Between a robot's turning neck and its nodding head sits a part that holds the tilt bearings, motor and encoder.

Datum: tilt axis (x) where it crosses the neck axis; y rearward; mm.
- Neck shaft from below: end at z −67, 38 across, bore 22 for leads, four M4 on a 30 circle at 45°.
- Neck cover, pulled up to z −70 by M4 screws at x ±31.
- Bearings 15×28×7: flanges 30.5×1.5, outer faces at x ±51.5.
- Gear motor: face at x 40, spigot 13×1, M4 at y ±15, z −13/35; it stands 98 above the axis.
- Encoder: face at x −40, spigot 13×2, M4 at ±15/±15.
- Stop pins, 8 mm, pressed in at z 33 on both sides; the head's frame meets them at x ±60, and they hold it against 100 N at the head's edge, 274 from the axis.
- Spring post, M4, at x −50, y 22, z −50; 62 N.
- Head hubs: flanges turn outside x ±53, 15 mm journals run through the bearings to x ±43.5.
- Side push: 100 N at the axis.
- 1,000 yearly.

Motor shaft, two bearings and encoder must share one axis, so both walls and the foot are one piece. A U-shaped aluminium extrusion, sawn into 60 mm lengths, gives that form without milling out a block. Both 13.03 mm pilot holes are reamed in line in one set-up, and the spigots centre in them.

The walls are 10 mm thick for what they hold. The bearing seats go in 7.5 mm and leave 2.5 mm for the pilot holes. Screw heads sink 4.5 mm, clear of the turning hubs. Strength is no issue: 100 N at 60 mm above the foot bends one wall to about 6 MPa. The stop pins press harder: 100 N at 274 mm is 830 N at 33 mm. If one pin takes it all, 10 mm outside the wall, the mouth of its hole sees about 115 MPa; the alloy, 6063-T6, yields at about 170 MPa.

The open top lets the tall motor stand between the walls, which rise to z 43, enough to hold the stop pins. In the foot, a recess of 38 mm, 3 mm deep, centres the shaft, and a 22 mm hole passes the leads. The neck cover's screws and the spring post use threads in the metal itself.

The model, in build123d:

```python
"""Yoke. The tilt axis is its x axis."""

import math
from build123d import *

CLEAR = {2: 2.4, 3: 3.4, 4: 4.5, 5: 5.5, 6: 6.6, 8: 9}  # clearance holes
TIGHT, SNUG = 0.025, 0.012  # what the holes for pressed pins, and the seats for bearing rings, are under size
TILT_Z = 825
YOKE_Z = 755
COLLAR_SCREW_X = 31
SHAFT_D = 38
SHAFT_BORE = 22
SHAFT_PILOT = 3
SHAFT_PCD = 30
STOP_D = 8
YOKE_HALF, YOKE_WALL, YOKE_L, YOKE_OVER = 50, 10, 60, 43
TILT_BEARING = (15, 28, 7)
TILT_STOP_Z = 33
GEARBOX_SCREWS = [(y, z) for y in (-15, 15) for z in (-13, 35)]
ENCODER_SCREWS = [(y, z) for y in (-15, 15) for z in (-15, 15)]
COUNTERBORE = (7.5, 4.5)
PILOT_HOLE = 13.03
TILT_SEAT_DEEP = 7.5
YOKE_POST = (22, -50)
X, Y, Z = Vector(1, 0, 0), Vector(0, 1, 0), Vector(0, 0, 1)


def sin(degrees):
    return math.sin(math.radians(degrees))


def cos(degrees):
    return math.cos(math.radians(degrees))


def bearing(radius, angle):
    """The point in plan at that angle from straight ahead."""
    return radius * sin(angle), -radius * cos(angle)


def facing(at, way, across=None):
    """The plane through a point that looks along way."""
    way = Vector(way).normalized()
    return Plane(at, across or (Y if abs(way.X) > 0.99 else X - way * way.X), way)


def mirrored(half):
    """A line of points with its mirror image about x = 0 in front of it."""
    return [(-x, y) for x, y in reversed(half)] + list(half)


def circle_of(pcd, count=4, first=45):
    return [bearing(pcd / 2, first + k * 360 / count) for k in range(count)]


SIDES = (-1, 1)
LEAD_IN = 0.5
YOKE_FOOT, YOKE_IN = YOKE_Z - TILT_Z, YOKE_HALF - YOKE_WALL
YOKE_SECTION = mirrored([(YOKE_HALF - 1, YOKE_FOOT), (YOKE_HALF, YOKE_FOOT + 1), (YOKE_HALF, YOKE_OVER), (YOKE_IN, YOKE_OVER), (YOKE_IN, YOKE_FOOT + YOKE_WALL + 3), (YOKE_IN - 3, YOKE_FOOT + YOKE_WALL)])

with BuildPart() as yoke:
    with BuildSketch(Plane.XZ.offset(-YOKE_L / 2)):
        Polygon(*YOKE_SECTION, align=None)
    extrude(amount=YOKE_L, dir=-Y)
    with Locations(*[facing((side * YOKE_HALF, 0, 0), X * side) for side in SIDES]):
        CounterBoreHole(PILOT_HOLE / 2, (TILT_BEARING[1] - SNUG) / 2, TILT_SEAT_DEEP, YOKE_WALL)
    with Locations(facing((0, 0, YOKE_FOOT), -Z)):
        CounterBoreHole(SHAFT_BORE / 2, SHAFT_D / 2, SHAFT_PILOT, YOKE_WALL)
    mouths = [edge for edge in yoke.edges().filter_by(GeomType.CIRCLE) if abs(edge.arc_center.X) > YOKE_HALF - 0.1 or edge.arc_center.Z < YOKE_FOOT + 0.1]
    chamfer(mouths, LEAD_IN)
    with Locations(facing((0, 0, YOKE_FOOT), -Z)):
        with Locations(*circle_of(SHAFT_PCD)):
            Hole(CLEAR[4] / 2, YOKE_WALL)
        with GridLocations(2 * COLLAR_SCREW_X, 0, 2, 1):
            Hole(2, YOKE_WALL)
    for side, spots in (1, GEARBOX_SCREWS), (-1, ENCODER_SCREWS):
        with Locations(*[facing((side * YOKE_HALF, y, z), X * side) for y, z in spots]):
            CounterBoreHole(CLEAR[4] / 2, COUNTERBORE[0] / 2, COUNTERBORE[1], YOKE_WALL)
    with Locations(facing((0, 0, TILT_STOP_Z), X)):
        Hole((STOP_D - TIGHT) / 2)
    with Locations(facing((-YOKE_HALF, *YOKE_POST), -X)):
        Hole(2, YOKE_WALL)

result = yoke.part
```
